The back wall of a robot truck's cab doesn't reach down to the deck: leads and a circuit board pass beneath it. A pair of supports must hold it at its height.

Take the deck's top and the wall's front face as datums.
- Wall: its lower edge is 25.4 mm up. M3 holes lie at 30.4, 40.4 and 50.4 mm height.
- Deck: M3 holes lie 2, 12, 22 and 32 mm ahead of the wall's face, in the same vertical plane.
- A battery pack on the wall ends 13.8 mm to one side of that plane. On the other side, a bracket for the cab's side lies on the wall's front face; it begins 5.5 mm from the plane, and spans 36.9 to 53.9 mm height.
- Each support carries 10 N downwards when a hand rests on the roof. Roof and windscreen hold the wall fore and aft.
- The wall must stand square while pupils build on it.
- 6,000 a year, indoors.

Standing square asks for two screws in each leg, so I use the wall holes at 30.4 and 40.4 mm and the deck holes at 12 and 22 mm. The deck hole at 2 mm would lie in the bend.

A stamped angle of 1 mm DC01 steel, 10 mm wide, is enough. The 10 N runs straight down the leg. Over its free 30 mm the leg would buckle only at well over 1,000 N (π² × 210,000 × 0.83 / 30.4²). Half the width, 5 mm, stays well clear of the battery pack. It clears the side's bracket by only 0.5 mm, so the leg can't be wider there.

The legs end 4.5 mm past the last hole, which makes the piece 44.9 mm high and 26.5 mm long. The inner bend radius is 0.5 mm, and the free corners are rounded to 1 mm. It is nickel plated against rust from hands.

CAD program (OpenSCAD, mm):

```openscad
// Cab bracket.

$fn = 96;

HOLE = 3.2; // clears M3
SHEET_T = 1;
BEND_RATIO = 0.5; // inner radius to thickness
BRACKET_W = 10;
BRACKET_END = 4.5; // last hole to the end of a leg
BRACKET_R = 1;
CAB_FOOT_HOLES = [12, 22];
CAB_LEG_HOLES = [30.4, 40.4];
width = BRACKET_W;
foot_holes = CAB_FOOT_HOLES;
leg_holes = CAB_LEG_HOLES;
sheet = SHEET_T;

inner_r = BEND_RATIO * sheet;
outer_r = inner_r + sheet;
start = outer_r; // where the bend ends and a leg begins
lap = 1; // the bend's straight ends run into the legs

// One flat leg along +x, rounded at its free end
module flat(holes) {
    end = holes[len(holes) - 1] + BRACKET_END;
    linear_extrude(sheet)
        difference() {
            hull() {
                translate([start, -width / 2])
                    square([end - BRACKET_R - start, width]);
                for (side = [-1, 1])
                    translate([end - BRACKET_R, side * (width / 2 - BRACKET_R)])
                        circle(BRACKET_R);
            }
            for (h = holes)
                translate([h, 0])
                    circle(d = HOLE);
        }
}

function arc(r, from, to) =
    [for (i = [0 : $fn / 4])
        let (a = from + (to - from) * i / ($fn / 4))
        [start + r * cos(a), start + r * sin(a)]];

module bend() {
    rotate([90, 0, 0])
        linear_extrude(width, center = true)
            polygon(concat(
                [[sheet, start + lap]],
                arc(inner_r, 180, 270),
                [[start + lap, sheet], [start + lap, 0]],
                arc(outer_r, 270, 180),
                [[0, start + lap]]
            ));
}

union() {
    flat(foot_holes);
    rotate([180, -90, 0])
        flat(leg_holes);
    bend();
}
```
